Fixed end of a small screw lift in a robot's hull.

- Datum: the screw's axis, and the face toward the travelling nut.
- Thrust bearing 8 x 22 x 11 mm on the screw, fitted from the datum face. Up to 900 N pushes it away from the nut; only a stop at the end of travel pulls it back.
- Two 8 mm guide rods, 7 mm each side of the axis and 16 above it, end here. Together they bring up to 480 N across the axis, and must lie parallel to the screw. Their far ends sit in the motor's block, 125.5 mm from the datum face; the screw's far bearing sits in a small block that slides on them.
- Two frame plates, 69 mm apart inside, have 4.5 mm holes 11 mm below and 17 above the axis, 8.7 mm behind the datum face.
- A limit switch's tags reach 2.7 mm behind the datum face, within 6.4 mm of one plate.
- The screw's end must stay reachable from behind.

Thrust nearly always runs one way, so the bearing should lean on solid metal in that direction. The block is 13.5 mm thick: an 11 mm deep seat of 22 mm, and a 2.5 mm floor round a 17 mm hole. At 900 N the floor sees 900/(π x 22 x 2.5) = 5 MPa in shear. The hole also gives access to the screw's end. For the rare pull the other way, two M4 threads at ±14.2 mm take washers that overlap the outer ring.

I mill it from 6061-T6 flat bar. Bearing seat and rod sockets are cut in one set-up, which keeps their axes parallel and their spacing true. The sockets are reamed 5 mm deep. That is too short to aim a rod: with 0.03 mm of play it could lean by 0.03/5 x 125.5 = 0.75 mm at its far end. Screw and rods lie parallel only because the motor's block and the far bearing's block have their rod holes at the same 7 and 16 mm from the axis.

Full thickness is needed only at the bearing. Beyond a 44 mm wide boss the front steps back by 4 mm, clear of the switch's tags. The ends have M4 threads 10 mm deep for the frame.

CAD program (CadQuery, mm):

```python
"""End block."""

import cadquery as cq

PITCH = {2: 0.4, 3: 0.5, 4: 0.7, 5: 0.8, 6: 1}
TAP_DRILL = {2: 1.6, 3: 2.5, 4: 3.3, 5: 4.2, 6: 5}
THREAD = {3: 8.5, 4: 10, 5: 12, 6: 13}  # usual depth of a blind thread
SIDES = (-1, 1)  # near, far
FRAME_Y = 34.5
LIFT_BLOCK_H, LIFT_BLOCK_SCREWS = (17, 23), (-11, 17)  # below and above the screw
END_BLOCK_T, END_BLOCK_BOSS, MOTOR_SEAT_T = 13.5, 44, 9.53  # beside its boss the end block is only as thick as the last of these, and clears the limit switch's tags
THRUST_BEARING, THRUST_EYE, THRUST_KEEPERS = (8, 22, 11), 17, 14.2  # double-row angular contact bearing 30/8-2RS: C0 2.6 kN, for 900 N at most
ROD_D = 8
ROD_Y = 7
ROD_UP = 16
ROD_SOCKET = 5


def hole_shape(*steps):
    """The room that a drill leaves under z = 0: steps of (diameter, depth), and its point."""
    points, z = [(0, 0)], 0
    for d, depth in steps:
        points += [(d / 2, -z), (d / 2, -depth)]
        z = depth
    points.append((0, -z - 0.3 * d))
    return cq.Workplane("XZ").polyline(points).close().revolve(360, (0, 0), (0, 1))


def tapped(d, depth):
    """A blind thread, drilled three pitches deeper."""
    return hole_shape((d, depth), (TAP_DRILL[d], depth + 3 * PITCH[d]))


def reamed(d, depth):
    """A blind reamed hole with the drilled end under it."""
    return hole_shape((d, depth), (round(d, 1) - 0.2, depth + 0.6))


def lift_block(t):
    """The plain block with its rod sockets and the threads for the frame; the face toward the nut is z = 0, the screw's axis the origin."""
    block = (
        cq.Workplane("XY")
        .moveTo(0, (LIFT_BLOCK_H[1] - LIFT_BLOCK_H[0]) / 2)
        .rect(2 * FRAME_Y, sum(LIFT_BLOCK_H))
        .extrude(-t)
        .edges("|Z")
        .fillet(1)
    )
    for side in SIDES:
        block = block.cut(reamed(ROD_D, ROD_SOCKET).translate((side * ROD_Y, ROD_UP, 0)))
        thread = tapped(4, THREAD[4]).rotate((0, 0, 0), (0, 1, 0), side * 90)
        for up in LIFT_BLOCK_SCREWS:
            block = block.cut(thread.translate((side * FRAME_Y, up, MOTOR_SEAT_T / 2 - t)))
    return block


shoulders = (
    cq.Workplane("XY")
    .pushPoints([(side * FRAME_Y, 0) for side in SIDES])
    .rect(2 * FRAME_Y - END_BLOCK_BOSS, 2 * sum(LIFT_BLOCK_H))
    .extrude(MOTOR_SEAT_T - END_BLOCK_T)
)

result = (
    lift_block(END_BLOCK_T)
    .cut(shoulders)
    .pushPoints([(0, 0)])
    .cboreHole(THRUST_EYE, THRUST_BEARING[1], THRUST_BEARING[2])
    .edges(cq.selectors.NearestToPointSelector((0, 0, 0)))
    .chamfer(0.3)
    .pushPoints([(side * THRUST_KEEPERS, 0) for side in SIDES])
    .hole(4)
)
```
